Over the port power pack of a submersible, 816 mm long and 135 kg, the fairing must open so that the pack can be lifted out, with a guard rail staying in place outboard. Measured aft from the end of the fixed skin ahead, and from the hull's axis, the cover spans 878 mm and carries on that skin's outside line: straight up from a height of 360 to 540 mm, then a 640 mm radius about a point 430 mm out and 540 mm up, as far as a walkway whose edge is 500 mm out. It rests on a rib at 0 to 20 mm with M8 threads at 65° and 30° on the arc, and on a frame at 862 to 878 mm with the same two and one more at a height of 400 mm. The guard rail's foot, an upright plate, stays too: it lies against the outside of the cover's lower fore corner, as far as 47 mm aft and from a height of 370 mm up, so the cover can leave only upward. One a year, for sea and deck.

Two people must lift this off inside a guard rail, so weight and loose parts count. It is one piece of 4 mm 5052-H32 sheet, cut flat with its holes and then rolled. It weighs about 10 kg and doesn't rust where the paint is scratched. The curve goes one way only, so no mould is needed.

The section is a 180 mm straight leg and an 83° bend with an inside radius of 636 mm. The bend stops 8 mm short of the walkway's edge, which lets the cover rise without the deck being touched. At its fore edge 1 mm is left to the fixed skin.

Five M8 screws in 9 mm holes hold it, two at the rib and three at the frame, all reached from outside. The whole length of 877 mm comes away at once. Rib and frame stay and leave 842 mm between them, so the 816 mm pack passes without being tilted, with 3 mm to spare at the rib and 23 mm at the frame.

The part in OpenSCAD (millimetres):

```openscad
/* Port service panel. X points up from its lower edge, 360 above the hull's axis; Y points aft from its fore edge, 1 aft of the fixed skin's end; Z points inboard from its outer face. */

$fn = 96;

CLEAR_8 = 9;
SKIN_T = 4;
FRAME_T = 16;
AFT_ARC_H = 540;
AFT_ARC_R = 640;
AFT_ARC_TURN = 83;
HEM_H = 360;
BAY = 878;
STRUT_FRAME_X = -448;
TAIL_X = STRUT_FRAME_X + 3 * BAY + FRAME_T;
SERVICE_X = STRUT_FRAME_X + 2 * BAY + FRAME_T;
PANEL_RIB_T = 20;

x0 = SERVICE_X + 1;
centre = [AFT_ARC_H - HEM_H, AFT_ARC_R];
arc_steps = 166;
eps = 0.01;

function polar(radius, angle, about = [0, 0]) =
    about + radius * [cos(angle), sin(angle)];

function arc(radius, from, to) =
    [for (k = [0 : arc_steps]) polar(radius, from + (to - from) * k / arc_steps, centre)];

// A folded sheet from its end: the first leg lies on the XY plane and runs along X.
module fold_section() {
    polygon(concat(
        [[0, 0]],
        arc(AFT_ARC_R, -90, AFT_ARC_TURN - 90),
        arc(AFT_ARC_R - SKIN_T, AFT_ARC_TURN - 90, -90),
        [[0, SKIN_T]]
    ));
}

// Drills inboard from a point on the outer face, along the normal at its slope.
module drill(at, slope, d, depth) {
    translate(at)
        rotate([0, -slope, 0])
            translate([0, 0, -eps])
                cylinder(d = d, h = depth + eps);
}

// [height above the lower edge, depth inboard, slope of the normal] of the screws
function arc_screw(a) = let (p = polar(AFT_ARC_R, a - 90, centre)) [p[0], p[1], a];
function hem_screw(up) = [up, 0, 0];

SERVICE_SKIN = [
    for (a = [65, 30]) [SERVICE_X + PANEL_RIB_T / 2, arc_screw(a)],
    for (spot = [arc_screw(65), arc_screw(30), hem_screw(40)]) [TAIL_X - FRAME_T / 2, spot]
];

module shoulder(x0, x1, screws) {
    difference() {
        translate([0, x1 - x0, 0])
            rotate([90, 0, 0])
                linear_extrude(height = x1 - x0)
                    fold_section();
        for (screw = screws) {
            spot = screw[1];
            drill([spot[0], screw[0] - x0, spot[1]], spot[2], CLEAR_8, 10);
        }
    }
}

shoulder(x0, TAIL_X, SERVICE_SKIN);
```
